Two inductive switches tell a lift when it has reached its ends, and both need one firm holder. Measure from the axis of the lift screw and the top of the base plate. The target is the steel flange of the screw's nut, 80 mm across and 12 thick. Lowered, its underside is 84 mm up; raised, its top is 156 mm up. The switches are M12 with two lock nuts and see steel at up to 3 mm. The screw's foot below is 122 mm across. Two M6 threads are 92 mm from the axis, 14 mm apart. A rib of the deck comes down to 173 mm. Someone may tug a switch's cable with 10 N, and the reading must survive it. 300 a year.

The switches have to look at the flange from the side, one above the other, so a plain angle does the job: an upright and a foot of 5 mm S235, 30 mm wide, laser-cut, bent once and zinc plated.

The upright's inner face is 64 mm from the axis, 3 mm outside the screw's foot. Its two 12.5 mm holes are 84 and 156 mm up, level with the flange's leading edge at each end of the stroke, so each switch trips as that edge arrives. The lock nuts set the sensing gap, nominally 2 mm.

That leaves 1 mm in hand, which is why the sheet is 5 mm thick. A 10 N tug at the upper switch bends the upright by 10 x 156³ / (3 x 210,000 x 312) = 0.2 mm. The foot turns away from the lift screw, where its two screws can be reached.

The part in build123d (millimetres):

```python
"""Switch bracket."""

from build123d import *

CLEAR = {3: 3.4, 4: 4.5, 5: 5.5, 6: 6.6, 8: 9, 10: 11, 12: 13.5}  # ISO 273 medium
BASE_Z = 32
BASE_T = 8
FLOOR = BASE_Z + BASE_T
BRACKET_W = 30
STROKE = 60
FLANGE_T = 12
NUT_Z = 124
BRIDGE_T = 5
SWITCH_LEG = 64
SWITCH_SCREW = (92, 7)
SWITCH_D = 12
SWITCH_Z = (NUT_Z, NUT_Z + FLANGE_T + STROKE)


def around(middles, pattern):
    return [(x + u, y + v) for x, y in middles for u, v in pattern]


def ears(reach):
    return [(0, -reach), (0, reach)]


SWITCH_HOLES = around([(SWITCH_SCREW[0], 0)], ears(SWITCH_SCREW[1]))
OUTWARD = Location(Plane.YZ)


def rod(d, z0, z1, mode=Mode.ADD):
    with Locations((0, 0, (z0 + z1) / 2)):
        Cylinder(d / 2, abs(z1 - z0), mode=mode)


def bore(d, z0, z1, at=((0, 0),)):
    with Locations(*at):
        rod(d, z0, z1, Mode.SUBTRACT)


def folded(points, t, radii=None, plane=Plane.XY):
    """The section of a sheet that lies to the left of a line of corners; radii are the inner ones."""
    points = [Vector(*p) for p in points]
    ways = [(b - a).normalized() for a, b in zip(points, points[1:])]
    lefts = [Vector(-w.Y, w.X) for w in (ways[0], *ways, ways[-1])]
    other = [p + (a + b) * (t / (1 + a.dot(b))) for p, a, b in zip(points, lefts, lefts[1:])]
    turns = [a.cross(b).Z > 0 for a, b in zip(ways, ways[1:])]
    radii = radii or [t] * len(turns)
    with BuildSketch(plane) as section:
        with BuildLine():
            FilletPolyline(*points, radius=[r + t * left for r, left in zip(radii, turns)])
            FilletPolyline(*other, radius=[r + t * (not left) for r, left in zip(radii, turns)])
            Line(points[0], other[0])
            Line(points[-1], other[-1])
        make_face()
    return section.sketch


with BuildPart() as bracket:
    section = folded([(SWITCH_LEG, SWITCH_Z[1] - FLOOR + 15), (SWITCH_LEG, 0), (SWITCH_SCREW[0] + 9, 0)], BRIDGE_T, plane=Plane.XZ)
    extrude(section, amount=BRACKET_W / 2, both=True)
    bore(CLEAR[6], 0, BRIDGE_T, SWITCH_HOLES)
    bore(SWITCH_D + 0.5, 0, BRIDGE_T, [Pos(SWITCH_LEG, 0, z - FLOOR) * OUTWARD for z in SWITCH_Z])

result = bracket.part
```
